Between the housing and the motor bracket of a valve's screw drive we need a part that lines the two up and backs the screw's bearing. Datum: the housing's end face on the screw's axis.

The housing is 64 mm square with a 52 mm bore and four M5 threads on a 50 mm square. The bracket's foot has the same outline and holes. Its bearing seat has a 32 mm bore, and the bearing's outer ring lies 2 mm inside the foot's face. That ring is 32 mm outside and 19.7 mm inside; the inner ring, 18.5 mm across, and the screw's 17.5 mm shoulder turn freely.

As the valve locks, the bearing pushes toward the housing with 4.85 kN. The drive nut halts 4 mm inside the bore. After a switch fault it runs on and stalls against this part at 7 kN, and it needs at least 1.5 mm of way before that.

In air, up to 60 °C. 120 a year.

The bearing's push presses this plate onto the housing's end, so the screws don't carry it. What counts is bending across the 52 mm bore.

The plate is 5 mm thick, and a 2 mm spigot in the bore makes it 7 mm where it bends. The push acts 11.5 mm inside the bore's edge, so the ring sees 6 x 4,850 x 11.5 / (2π x 7² x 13 x ln 2) = 121 MPa, less than half of what 6061-T6 bears. A stall at 7 kN raises that to 174 MPa at most. The plate is milled and anodised.

The spigot, 51.94 mm across, centres the plate in the housing and leaves the nut 2 mm of way. On the other side a boss of 31.96 mm centres the bracket. It is 1.9 mm high, so it backs the outer ring with 0.1 mm to spare and lets the bracket seat squarely. The 26 mm hole clears the inner ring and the screw's shoulder. Four 5.5 mm holes pass the M5 screws.

The model, in FreeCAD:

```python
"""Bearing retainer. Centres the motor bracket on the housing, and takes the screw's pull from the bearing's outer ring."""

import FreeCAD as App
import Part
from FreeCAD import Vector

SECTION = 64
GUIDE_D = 52
CORNER_PITCH, PILOT_L = 50, 2
RETAINER_T, SCREW_HOLE = 5, 26
THRUST_BEARING = (12, 18.5, 32, 15.9)  # 3201
CLEAR = {2: 2.4, 3: 3.2, 4: 4.5, 5: 5.5, 6: 6.6, 8: 9}
DOWN = Vector(0, 0, -1)


def grid(pitch_x, pitch_y):
    return [(sx * pitch_x / 2, sy * pitch_y / 2) for sx in (1, -1) for sy in (1, -1)]


def drill(d, depth, start):
    return Part.makeCylinder(d / 2, depth, start, DOWN)


def turned(points):
    """Revolves a closed outline of (radius, z) about Z."""
    outline = Part.makePolygon([Vector(r, 0, z) for r, z in points + points[:1]])
    return Part.Face(outline).revolve(Vector(0, 0, 0), Vector(0, 0, 1), 360)


guide, seat = GUIDE_D / 2 - 0.03, THRUST_BEARING[2] / 2 - 0.02
top = RETAINER_T + PILOT_L - 0.1

retainer = Part.makeBox(SECTION, SECTION, RETAINER_T, Vector(-SECTION / 2, -SECTION / 2, 0))
retainer = retainer.fuse(
    turned([(0, -PILOT_L), (guide - 0.5, -PILOT_L), (guide, 0.5 - PILOT_L), (guide, 0), (seat, 0), (seat, top - 0.5), (seat - 0.5, top), (0, top)])
).removeSplitter()

holes = [drill(SCREW_HOLE, top + PILOT_L, Vector(0, 0, top))]
holes += [drill(CLEAR[5], top, Vector(x, y, top)) for x, y in grid(CORNER_PITCH, CORNER_PITCH)]
retainer = retainer.cut(holes).removeSplitter()

result = retainer
Part.show(result)
```
